Design the seat that joins a landing-gear cross tube to a floor beam. The aircraft has one on each side, so 200 a year.

All positions are distances from the aircraft's centreline, along the cross tube. The tube is hardened steel, 65 mm outside, and runs straight through. It must not be welded. It has a 10.2 mm cross hole at 278 for an M10 bolt. The beam is an aluminium channel, 140 high, whose 3 mm web stands square to the tube with its outer face at 255; its flanges point inboard. You may open the web as you need.

In a 3.5 g landing the tube pushes up with about 8 kN here. The leg's foot stands 520 mm ahead of the tube, so the tube also tries to turn; the skid, which ties that foot to the rear leg, takes part of the twist. The joint sits under the cabin floor, where it can get damp.

The beam can be welded and the hardened tube can't, so a sleeve goes between them. It is welded to the web, then the tube is bonded and bolted inside it. 6061-T6 welds to the aluminium beam.

A length of round tube does the job: 75 mm outside with a 4.9 mm wall. Its 65.2 mm bore leaves a 0.1 mm glue line all round the steel, which also keeps the two tubes apart. Extruded tube isn't that true, and the weld draws the bore in, so the sleeve is sawn from tube with a 6 mm wall, and the sleeves of both sides are bored in line to 65.2 mm after welding. The steel bolt touches both metals, so it goes in wet with sealant, under its head and nut too.

It runs from 235 to 300, so it reaches to both sides of the web and gives the tube 65 mm of seat. The bolt hole, 10.2 mm like the tube's, is 22 mm from the outer end, more than twice its diameter, and 23 mm clear of the web's face to its centre.

With a single 3 mm fillet round the web, 8 kN over 236 x 2.1 mm is 16 MPa of shear. Beside a weld the metal yields at about 110 MPa in tension, which is 64 MPa in shear.

That is the upward push alone. If the skid took none of the twist, it would be 8 kN x 0.52 m = 4.2 kN m, or about 220 MPa in the weld, which would tear. On one side of the tube the push and the twist pull the weld the same way, so the push leaves 64 - 16 = 48 MPa for the twist. Over 236 x 2.1 mm, at a radius of 37.5 mm, that holds about 0.9 kN m, so the skid must take at least 3.3 kN m. That isn't shown yet, and must be worked out for the whole landing gear before the sleeve is made.

The model, in FreeCAD:

```python
"""Front sleeve."""

import FreeCAD as App
import Part
from FreeCAD import Vector

DOWN = Vector(0, 0, -1)
AFT = Vector(1, 0, 0)

LEG_D = 60
FRONT_LEG_D = 55
SLEEVE_WALL = 4.9
PIN_HOLE = 10.2
FRONT_CROSS_D = FRONT_LEG_D + 10
REAR_CROSS_D = LEG_D + 10
REAR_CROSS_HALF = 268
REAR_PIN_Y = 120
SLEEVES = {"Front": (FRONT_CROSS_D + 10, 235, 300, 278), "Rear": (REAR_CROSS_D + 10, 100, REAR_CROSS_HALF, REAR_PIN_Y)}  # diameter; x of the ends and of the bolt, from the aircraft's centreline

name = "Front"

d, start, end, pin = SLEEVES[name]

outside = Part.makeCylinder(d / 2, end - start, Vector(start, 0, 0), AFT)
inside = Part.makeCylinder(d / 2 - SLEEVE_WALL, end - start, Vector(start, 0, 0), AFT)
tube = outside.cut(inside)
tube.rotate(Vector(0, 0, 0), AFT, 90)  # turns the seams away from the pin hole

pin_hole = Part.makeCylinder(PIN_HOLE / 2, d + 5, Vector(pin, 0, d / 2 + 1), DOWN)

result = tube.cut(pin_hole)
Part.show(result)
```
